Three conductors, 115 mm apart, join the isolator of a 1,250 A switchboard to the breaker above it, and one design should serve all phases, 600 pieces a year. With the lower bolt of the isolator's upright terminal as datum, the second M12 thread is 40 mm higher, and the underside of the breaker's level terminal is 419.5 mm higher, with M12 threads 49 and 89 mm in front of the isolator terminal's face. A current transformer, 30 mm thick with a window of 61.5 x 10.5 mm, sits on each conductor 182 mm above the datum, a measuring lead with an M5 lug is connected at 132 mm, there are no fans, and a short circuit peaks at 105 kA.

The transformer's window caps the section. Drawn copper of 60.3 x 9.5 mm just passes it and carries 1,250 / 575 = 2.2 A/mm².

There is one square bend, at the top, which leads the bar forward under the breaker's terminal. Below it the bar is straight to its end, so the transformer slips on from there before the bar is bolted to the isolator.

In a fault the phases push one another sideways with 0.173 x 105² / 115 = 16.6 N/mm. The bars stand with their width in that direction: 16.6 x 370² / 8 / 5,777 = 49 MPa. Turned flat to the force they would see 311 MPa and bend for good.

The M5 thread for the measuring lead lies on the bar's centreline, where this bending causes no stress. Two 13.5 mm holes at each end take the M12 bolts, and the bar's bare copper lies on the silvered terminals.

The part in FreeCAD (millimetres):

```python
"""Isolator riser. From the breaker's lower terminal down to the isolator.
x runs from the bar's middle, y from the face of the switchboard's frame to the rear, z from the floor; the brief's datum lies at y = 454, z = 893."""

import math
import FreeCAD as App
import Part
from FreeCAD import Vector

DEPTH = 580
FRAME_THREAD = 5
POST_D = 50
REAR_RAIL_Y = DEPTH - POST_D
MID_DECK = 1170
BREAKER_BACK = 335
RISER_W = 60.325
RISER_T = 9.525
BAR_BEND = 14
BAR_END, BAR_HOLE = (20, 60), 13.5  # DIN 43673
RISER_Y = REAR_RAIL_Y - 76  # the risers' rear faces
ACB_BASE = -171
PAD_ZS, PAD_T, PAD_Y = (-21, 94), 15, BREAKER_BACK + 10  # rear terminals
INCOMER_Z = MID_DECK - ACB_BASE
ISOLATOR_Z = 778
ISOLATOR_PAD = 95
BREAKERS = {  # voltage taps
    "Incomer": dict(tap_z=1025),
}


def folded(y0, z0, y1, z1, t, radius):
    """The section of a folded sheet: up the rear face from (y1, z0) to z1, then forward to y0; the metal lies inside the corner."""
    x = -RISER_W / 2
    reach = radius + t
    cy, cz = y1 - reach, z1 - reach

    def arc(r):
        d = r * math.sqrt(0.5)
        return Part.Arc(Vector(x, cy + r, cz), Vector(x, cy + d, cz + d), Vector(x, cy, cz + r)).toShape()

    def line(a, b):
        return Part.makeLine(Vector(x, *a), Vector(x, *b))

    return Part.Face(Part.Wire([
        line((y1, z0), (y1, cz)),
        arc(reach),
        line((cy, z1), (y0, z1)),
        line((y0, z1), (y0, z1 - t)),
        line((y0, z1 - t), (cy, z1 - t)),
        arc(radius),
        line((y1 - t, cz), (y1 - t, z0)),
        line((y1 - t, z0), (y1, z0)),
    ]))


breaker_z = INCOMER_Z
end = ISOLATOR_Z + ISOLATOR_PAD
head = breaker_z + PAD_ZS[0] - PAD_T / 2

tail = folded(PAD_Y, end, RISER_Y, head, RISER_T, BAR_BEND).extrude(Vector(RISER_W, 0, 0))

holes = [Part.makeCylinder(BAR_HOLE / 2, RISER_T, Vector(0, PAD_Y + y, head - RISER_T)) for y in BAR_END]
holes += [
    Part.makeCylinder(BAR_HOLE / 2, RISER_T, Vector(0, RISER_Y - RISER_T, end + z), Vector(0, 1, 0))
    for z in BAR_END
]
holes.append(
    Part.makeCylinder(
        FRAME_THREAD / 2, RISER_T, Vector(0, RISER_Y - RISER_T, BREAKERS["Incomer"]["tap_z"]), Vector(0, 1, 0)
    )
)

result = tail.cut(holes)
Part.show(result)
```
